This piece is the underside of a small clip-on camera, and the recorder board lies in it. Use the case's front as y 0, running back, and the split with the upper half as z 0.

The upper half is 25.2 mm wide at the front, 26 at y 15.5 and 22.6 at the tail, y 46.4, with 0.9 mm walls. It has 3.2 mm sockets at y 10.5 and 23 with their floors at z 7, and 1.4 x 5 mm screws come down through them from seats at z 8.

The board is 17 wide, from y 6 to 44.5, with its underside at z −2.2 and 3.6 mm holes at the sockets. It gives off 0.6 W. Its 7 mm lens barrel leaves through the front on the split. An 11 mm wide memory card sticks out 1.1 mm at the tail above z −1.4, and a fingernail must push it flush. Three 0.7 mm wires leave at the +x side, y 15.5.

The ground is at z −33; keep 20 mm clear of it. 300,000 a year.

I make this half a shallow ABS tray with 0.9 mm walls, moulded with the parting at the split, so every notch in the rim opens toward the core and needs no slide. At its deepest it reaches 10.1 mm below the split, which leaves 22.9 mm to the ground.

Two 3.0 mm spigots rise through the board's holes into the upper half's sockets and take the screws. Ribs beside them and further back carry the board at z −2.2. Six small lugs stand 1.2 mm above the rim, just inside the other half's wall, so the two thin edges stay in line.

Six slots, 4.6 by 1.4 mm, let out the board's heat. A notch 0.55 mm deep leads the wires out under the upper half's rim. They are 0.7 mm thick, so the rim nips each by 0.15 mm and the case takes a pull on the lead. In a notch 0.7 mm deep nothing would squeeze them, and the pull would reach the lead's joints on the board. At the tail a 12 mm slot passes the card, and a rounded notch under it makes room for the nail. The underside has two shallow arched steps.

CAD program (FreeCAD, mm):

```python
"""Camera bottom. The case's front, the brief's y 0, is at y -21.5 here, and the split, its z 0, at z 33."""

import math
import FreeCAD as App
import Part
from FreeCAD import Vector

WALL = 0.9  # of both halves of the case
SMALL_WALL = 1.0
DRAFT = 2.0  # of the case's sides at the split
PIN_DRAFT = 0.75  # of bosses, ribs and cored holes
LEAD = 0.3  # chamfer that leads a spigot into its socket
LIP_PLAY = 0.07
PILOT = 1.1
SHELL_SCREW = 5.0
SHELL_SPIGOT_D = 2.9
BOSS_FLOOR = 1.0
CAMERA_Z = 33.0
CAMERA_ROWS = [(-21.5, 12.6, 9.4, 9.6), (-6, 13, 8.6, 11.4), (9.5, 12.7, 7.2, 11.8), (25, 11.3, 5.2, 10.4)]
CAMERA_FULLNESS = 0.62
BLISTER_STEPS = [(0.35, 21.2, 18.5), (0.7, 20.0, 14.8)]  # height, width, rear end
CASE_SCREWS, CASE_SCREW_SEAT = [(0, -11), (0, 1.5)], 41.0
CASE_JOINT, CASE_LUGS, CASE_LUG_H = CASE_SCREW_SEAT - BOSS_FLOOR, (-17.5, 5, 20), 1.2  # where the bosses meet; the lugs that line up the rims
CAMERA_VENTS = [(x, y) for x in (-6.2, 6.2) for y in (-5.8, -10.1, -14.4)]
RING_FRONT = -28.8
BARREL_D = 7.0
MODULE_Y = (-15.5, 23.0)
MODULE_Z = CAMERA_Z - 2.2
MODULE_T = 0.8
CARD_W = 11.0
CAMERA_LEAD_Y, CAMERA_WIRE, WIRE_NIP = -6.0, 0.7, 0.15  # the upper half's rim squeezes each wire by the nip


def tan(degrees):
    return math.tan(math.radians(degrees))


def block(x0, x1, y0, y1, z0, z1):
    return Part.makeBox(x1 - x0, y1 - y0, z1 - z0, Vector(x0, y0, z0))


def half_space(point, normal):
    """A large box that ends at the plane through point, on the side away from normal."""
    box = Part.makeBox(200, 200, 200, Vector(-100, -100, -200))
    box.Placement = App.Placement(point, App.Rotation(Vector(0, 0, 1), normal))
    return box


def pin(x, y, d, tip, root):
    """A boss, or the core pin of a hole: d across at the height tip, widening to the height root."""
    length = abs(root - tip)
    return Part.makeCone(d / 2, d / 2 + length * tan(PIN_DRAFT), length, Vector(x, y, tip), Vector(0, 0, root - tip))


def peg(x, y, d, tip, root):
    """A pin with a lead-in at its tip."""
    body = pin(x, y, d, tip, root)
    return body.makeChamfer(LEAD, [e for e in body.Edges if abs(e.CenterOfMass.z - tip) < 0.01])


def pilot(x, y, tip, face):
    """The cored hole in which a screw cuts its thread."""
    return Part.makeCone(PILOT / 2 - 0.05, PILOT / 2 + 0.01, abs(face - tip), Vector(x, y, tip), Vector(0, 0, face - tip))


def rod(start, end, d):
    way = end - start
    return Part.makeCylinder(d / 2, way.Length, start, way)


def rib(x0, x1, y0, y1, tip, root):
    """A rectangle at the height tip that widens to the height root."""
    grow = abs(root - tip) * tan(PIN_DRAFT)
    wires = []
    for g, z in ((0, tip), (grow, root)):
        corners = [(x0 - g, y0 - g), (x1 + g, y0 - g), (x1 + g, y1 + g), (x0 - g, y1 + g), (x0 - g, y0 - g)]
        wires.append(Part.makePolygon([Vector(x, y, z) for x, y in corners]))
    return Part.makeLoft(wires, True, True)


def oblong(length, width, x, y, z):
    r = width / 2
    a = length / 2 - r
    return Part.Wire([
        Part.LineSegment(Vector(x - a, y - r, z), Vector(x + a, y - r, z)).toShape(),
        Part.Arc(Vector(x + a, y - r, z), Vector(x + a + r, y, z), Vector(x + a, y + r, z)).toShape(),
        Part.LineSegment(Vector(x + a, y + r, z), Vector(x - a, y + r, z)).toShape(),
        Part.Arc(Vector(x - a, y + r, z), Vector(x - a - r, y, z), Vector(x - a, y - r, z)).toShape(),
    ])


def both_sides(shapes):
    return [*shapes, *(shape.mirror(Vector(0, 0, 0), Vector(1, 0, 0)) for shape in shapes)]


def quarter(edge, crown, fullness):
    """Control points of a rounded section that leaves its edge with draft and lies flat at its crown."""
    out, rise = Vector(edge.x - crown.x, edge.y - crown.y, 0), (crown.z - edge.z) * fullness
    lean = out * (abs(rise) * tan(DRAFT) / out.Length)
    return [edge, edge + Vector(0, 0, rise) - lean, crown + out * fullness, crown]


def camera_arcs(y, half, rise):
    crown = Vector(0, y, CAMERA_Z + rise)
    arcs = []
    for s in (-1, 1):
        curve = Part.BezierCurve()
        curve.setPoles(quarter(Vector(s * half, y, CAMERA_Z), crown, CAMERA_FULLNESS))
        arcs.append(curve.toShape())
    return arcs


def camera_half(side, inset=0.0):
    """The case above (side 1) or below (side -1) its split, inset from its outside."""
    sections = []
    for y, half, depth, height in CAMERA_ROWS:
        half, rise = half - inset, side * ((height if side > 0 else depth) - inset)
        line = Part.LineSegment(Vector(-half, y, CAMERA_Z), Vector(half, y, CAMERA_Z)).toShape()
        sections.append(Part.Wire([*camera_arcs(y, half, rise), line]))
    body = Part.makeLoft(sections, True, False, False, 8)
    if side < 0:
        # a true plane at the split, in place of the loft's own surface
        body = body.fuse(block(-20, 20, -30, 30, CAMERA_Z, CAMERA_Z + 5))
        body = body.common(block(-30, 30, -40, 40, 0, CAMERA_Z))
    front = Vector(0, CAMERA_ROWS[0][0] + max(inset, 0.01), CAMERA_Z)
    if inset >= 0:  # the blisters end well before the tail
        tail = Vector(0, CAMERA_ROWS[-1][0] - 0.1 - inset, CAMERA_Z)
        body = body.common(half_space(tail, Vector(0, 1, side * tan(5)))).Solids[0]
        end = max(body.Faces, key=lambda face: face.CenterOfMass.y)
        body = body.makeFillet(2.2 - inset, [e for e in end.Edges if abs(e.CenterOfMass.z - CAMERA_Z) > 1])
    return body.common(half_space(front, Vector(0, -1, side * tan(0.7)))).Solids[0]


def case_lug(y):
    """Stands up from the bottom's wall just inside the top's, with a lead-in."""
    slice_ = camera_half(1, WALL).common(block(0, 20, y + SMALL_WALL / 2, y + SMALL_WALL, CAMERA_Z, 50))
    wall = max(v.X for v in slice_.Vertexes) - 2 * LIP_PLAY
    top = CAMERA_Z + CASE_LUG_H
    points = [(0, 22), (15, 22), (15, CAMERA_Z), (wall, CAMERA_Z), (wall - 0.05, top - 0.5), (wall - 0.4, top), (0, top), (0, 22)]
    profile = Part.Face(Part.makePolygon([Vector(x, y - SMALL_WALL, z) for x, z in points]))
    lug = profile.extrude(Vector(0, 2 * SMALL_WALL, 0))
    return lug.common(rib(wall - 1.3, 16, y - SMALL_WALL / 2, y + SMALL_WALL / 2, top + 0.1, 21)).Solids[0]


def barrel_hole():
    return rod(Vector(0, RING_FRONT - 1, CAMERA_Z), Vector(0, CAMERA_ROWS[0][0] + 1.5, CAMERA_Z), BARREL_D + 0.1)


def camera_vents():
    tip, root = CAMERA_Z - 4, 20
    grow = (tip - root) * tan(PIN_DRAFT)
    return [
        Part.makeLoft([oblong(4.6 + 2 * g, 1.4 + 2 * g, x, y, z) for g, z in ((0, tip), (grow, root))], True, True)
        for x, y in CAMERA_VENTS
    ]


def case_notches():
    """For the camera's lead, which the two halves grip, for the memory card, and for the nail that pushes it."""
    slot = MODULE_Z + MODULE_T - 0.3
    nail = rod(Vector(0, MODULE_Y[1], slot + 3), Vector(0, 27, slot + 3), 8.4)
    return [
        block(9, 15, CAMERA_LEAD_Y - 1.2, CAMERA_LEAD_Y + 1.2, CAMERA_Z - CAMERA_WIRE + WIRE_NIP, CAMERA_Z),
        block(-CARD_W / 2 - 0.5, CARD_W / 2 + 0.5, MODULE_Y[1], 27, slot, CAMERA_Z),
        nail.common(block(-5, 5, 20, 30, 20, CAMERA_Z)),
    ]


def blister(height, width, end, inset=0.0):
    """An arched step on the case's underside."""
    front, half = CAMERA_ROWS[0][0] + 0.15 + height + inset, width / 2 - inset
    reach = front + (end - inset - front) * 4 / 3
    arch = Part.BezierCurve()
    arch.setPoles([Vector(-half, front, 20), Vector(-half - 0.9, reach, 20), Vector(half + 0.9, reach, 20), Vector(half, front, 20)])
    line = Part.LineSegment(Vector(half, front, 20), Vector(-half, front, 20))
    step = Part.Face(Part.Wire([arch.toShape(), line.toShape()])).extrude(Vector(0, 0, 12))
    return step.common(camera_half(-1, inset - height)).Solids[0]


def make_camera_bottom():
    inside = [peg(x, y, SHELL_SPIGOT_D + 0.1, CASE_JOINT, 22) for x, y in CASE_SCREWS]
    inside += [rib(x - 3, x + 3, y - WALL / 2, y + WALL / 2, MODULE_Z, 22) for x, y in CASE_SCREWS]
    inside += [rib(x - WALL / 2, x + WALL / 2, 14, 18, MODULE_Z, 22) for x in (-7.6, 7.6)]
    inside += both_sides([case_lug(y) for y in CASE_LUGS])
    room = camera_half(-1, 0.1).fuse(block(-15, 15, -20, 24, CAMERA_Z, 45))
    inside = inside[0].multiFuse(inside[1:]).common(room)

    bottom = camera_half(-1)
    bottom = bottom.fuse(blister(*BLISTER_STEPS[0]))
    bottom = bottom.fuse(blister(*BLISTER_STEPS[1]))
    bottom = bottom.cut(camera_half(-1, WALL))
    bottom = bottom.cut(blister(*BLISTER_STEPS[1], WALL))
    bottom = bottom.multiFuse(inside.Solids)
    pilots = [pilot(x, y, CASE_JOINT - SHELL_SCREW, CASE_JOINT) for x, y in CASE_SCREWS]
    for hole in [*camera_vents(), *case_notches(), barrel_hole(), *pilots]:
        bottom = bottom.cut(hole)
    return bottom.removeSplitter()


result = make_camera_bottom()
Part.show(result)
```
